- **Job:** cover the left track of a panel-cleaning crawler from above and close the gap between its tub and side rail.
- **Datum:** on the glass under the middle axle; X forward, Y left, Z up, in mm.
- **Tub:** outer face at y 189. M5 screws come from inside at x −270, −110 and 25, z 118. An M5 stud stands out 7 at x 288, z 118, under a lid that isn't hinged.
- **End walls:** inner faces at x −330 and 307, tops at z 133. Welding can shift them by 1.25.
- **Side rail:** its flange carries the deck at z 131, from y 313 to 332.
- **Corner post:** x −330 to −305, y 316 to 336, top at z 133.
- **Handle:** two M6 rods at x −63 and 57, y 326, with 13 mm round feet on the deck. The rail takes the 200 N lift and can lie 1.25 off lengthwise.
- **Track:** its top runs at z 124.
- **Environment:** sun and spray. 300 a year.

The deck is a cover, since the rail takes the lifting load, so 2 mm 5052 sheet is enough. It is laser-cut, folded twice and powder coated. Its top lies at z 133, level with post and end walls, and its underside rests on the rail, 7 mm above the track.

The inner flange is 25 mm deep and takes three M5 clinch nuts, as nobody can hold a loose nut over the track. At the front a 5.5 mm hole slips over the stud. The outer lip comes down to z 120 and hides the rail's edge.

The deck is 634 mm long, which leaves 1.5 mm at each end for the weld's error and the coating. The notch clears the post by 1.5 mm lengthwise and 0.5 mm sideways.

The handle holes are 8.5 mm, so an M6 rod can lie 1.25 mm off, and the feet still cover them. They lie close to the fold and are drilled after it, or folding would distort them.

The part in CadQuery (millimetres):

```python
"""Left deck."""

import cadquery as cq

THIN, THIN_R = 2, 2  # sheet and its inside bend radius
SHEET = 3
CLEAR = {3: 3.4, 4: 4.5, 5: 5.5, 6: 6.6, 8: 8.5, 10: 10.5}
CLINCH_HOLE = {4: 5.4, 5: 6.4, 6: 8.7}
M6 = (6, 1)
TUB_Y = 189
REAR_X, FRONT_X = -330, 307  # inner faces of the end walls
DECK_Z, DECK_Y, LIP_Z = 133, 336, 120
DECK_SCREW_X, DECK_PEG_X, DECK_SCREW_Z, DECK_FLANGE_Z = (-270, -110, 25), 288, 118, 108  # three screws, and the tub's stud, which serves as a peg
RAIL_Y = 313
RAIL_OUT = RAIL_Y + SHEET
RAIL_FLOAT = 1.25  # how far the rail, or a welded end wall, can lie off lengthwise, each way
DECK_GAP = RAIL_FLOAT + 0.25  # a deck is placed by the tub's peg, and ends so far from each end wall and from its corner post: the weld's error and the powder
FLOAT_HOLE = M6[0] + 2 * RAIL_FLOAT  # where an M6 joins a piece that the rail places to one that the tub places
POST_L = 25
POST_W = 20
POST_Y = RAIL_OUT + POST_W / 2
HANDLE_SPAN = 120
HANDLE_X = (-3 - HANDLE_SPAN / 2, -3 + HANDLE_SPAN / 2)


def make_left_deck():
    start = REAR_X + DECK_GAP
    bend = THIN_R + THIN
    deck = (
        cq.Workplane("YZ", origin=(start, 0, 0))
        .moveTo(DECK_Y, LIP_Z)
        .lineTo(DECK_Y, DECK_Z - bend)
        .tangentArcPoint((-bend, bend))
        .lineTo(TUB_Y + bend, DECK_Z)
        .tangentArcPoint((-bend, -bend))
        .lineTo(TUB_Y, DECK_FLANGE_Z)
        .lineTo(TUB_Y + THIN, DECK_FLANGE_Z)
        .lineTo(TUB_Y + THIN, DECK_Z - bend)
        .tangentArcPoint((THIN_R, THIN_R))
        .lineTo(DECK_Y - bend, DECK_Z - THIN)
        .tangentArcPoint((THIN_R, -THIN_R))
        .lineTo(DECK_Y - THIN, LIP_Z)
        .close()
        .extrude(FRONT_X - DECK_GAP - start)
    )

    # corner post
    post = cq.Workplane("XY", origin=(REAR_X, RAIL_OUT - 0.5, LIP_Z)).box(
        POST_L + DECK_GAP, DECK_Y - RAIL_OUT + 0.5, DECK_Z - LIP_Z, centered=False
    )
    screws = (
        cq.Workplane("XZ", origin=(0, TUB_Y, 0))
        .pushPoints([(x, DECK_SCREW_Z) for x in DECK_SCREW_X])
        .circle(CLINCH_HOLE[5] / 2)
        .extrude(-THIN)
    )
    peg = (
        cq.Workplane("XZ", origin=(0, TUB_Y, 0))
        .center(DECK_PEG_X, DECK_SCREW_Z)
        .circle(CLEAR[5] / 2)
        .extrude(-THIN)
    )
    # the handle's feet cover these
    handle = (
        cq.Workplane("XY", origin=(0, 0, DECK_Z))
        .pushPoints([(x, POST_Y) for x in HANDLE_X])
        .circle(FLOAT_HOLE / 2)
        .extrude(-THIN)
    )
    return deck.cut(post).cut(screws).cut(peg).cut(handle)


result = make_left_deck()
```
